This part insulates the coils from the iron in one slot of a servo motor's stator, on a 480 V supply. 240,000 are needed a year.

- The slot lies between two teeth, each 10 mm wide and 30° apart. Measured from the motor's axis along a tooth, it runs from 41 to 52.5 mm. Its inner corners have a radius of 0.8 mm.
- A mouth 3 mm wide opens inward, to a radius of 39.5 mm.
- The stack is 66 mm long.
- A needle winds 0.4 mm wire through the mouth and needs a lane 2 mm wide.
- After winding, a plastic wedge closes the mouth. Its stem, 1.9 mm wide, fills the needle's lane, and its head, 5.2 mm wide, catches behind the liner's edges.
- The way along the surface from wire to iron must be at least 2.5 mm at the stack's ends.
- The winding reaches 135 °C and is varnished.
- Every tenth of a millimetre of thickness costs room for copper.

The slot is the same from end to end, so the liner can be a thin extruded profile cut to length. PPSU stands the 135 °C with margin.

Its wall is 0.5 mm. Two such walls in the 3 mm mouth leave exactly the 2 mm that the needle needs. Along the teeth and the slot's floor the outside follows the iron, with the same 0.8 mm corners, so no copper room is lost there.

The profile stays open toward the rotor. Its two edges turn inward as lips and line the mouth down to a radius of 39.7 mm, 0.2 mm short of the bore. Without them the needle and the wire would rub on bare steel edges.

Cut to 72 mm, the liner stands 3 mm out of the stack at each end, which gives the creepage asked for with some to spare.

CAD program (CadQuery, mm):

```python
"""Slot liner."""

import math
import cadquery as cq

CORE_DRAFT = 2  # degrees; without effect here, as each call of lean() gives its own angle
TEETH = 12
SHEET, SHEETS = 0.5, 132  # with their coating; the die counts the sheets to a height, which holds within one sheet
TOOTH_W = 10
SHOE_BACK = 41
YOKE = 52.5
LINER_T, LINER_BEND, LINER_LIP = 0.5, 0.3, 39.7  # its lips line the slot's mouth, in to that radius: 4 from wire to iron, round the wedge
LINER_OVER = 3  # it stands out of the stack, so that the way from wire to iron is over 3
LINER_L = SHEET * SHEETS + 2 * LINER_OVER
NEEDLE_LANE = 2


def polar(radius, angle):
    return radius * math.cos(math.radians(angle)), radius * math.sin(math.radians(angle))


def lean(length, angle=CORE_DRAFT):
    return length * math.tan(math.radians(angle))


def prism(corners, height):
    """A prism through corners (x, y), or (x, y, radius) where rounded."""
    body = cq.Workplane("XY").polyline([corner[:2] for corner in corners]).close().extrude(height)
    for x, y, *radius in corners:
        if radius:
            body = body.edges(cq.selectors.NearestToPointSelector((x, y, height / 2))).fillet(radius[0])
    return body


def across_slot(corners):
    """The corners, then their mirror images about the slot's middle; the last one lies on it."""
    mirrored = [(*polar(math.hypot(x, y), 360 / TEETH - math.degrees(math.atan2(y, x))), *rest) for x, y, *rest in corners[-2::-1]]
    return [*corners, *mirrored]


def in_slot(radius, side):
    """The point that lies so far out along the slot's middle, and so far from it toward the tooth along x."""
    (x, y), (u, v) = polar(radius, 180 / TEETH), polar(side, 180 / TEETH - 90)
    return x + u, y + v


def beside_lane(x, side):
    """The y at which a line that runs so far beside the slot's middle crosses x."""
    return lean(x, 180 / TEETH) - side / math.cos(math.pi / TEETH)


def liner_corners(inset):
    """The line of a slot liner from lip to lip, inset from the iron."""
    x0, y0, x1, bend, side = SHOE_BACK + inset, TOOTH_W / 2 + inset, YOKE - inset, LINER_BEND + LINER_T - inset, NEEDLE_LANE / 2 + LINER_T - inset
    return across_slot([in_slot(LINER_LIP, side), (x0, beside_lane(x0, side), LINER_BEND + inset), (x0, y0, bend), (x1, y0, bend), (x1, beside_lane(x1, 0), bend)])


liner = prism(liner_corners(0) + liner_corners(LINER_T)[::-1], LINER_L)

result = liner
```
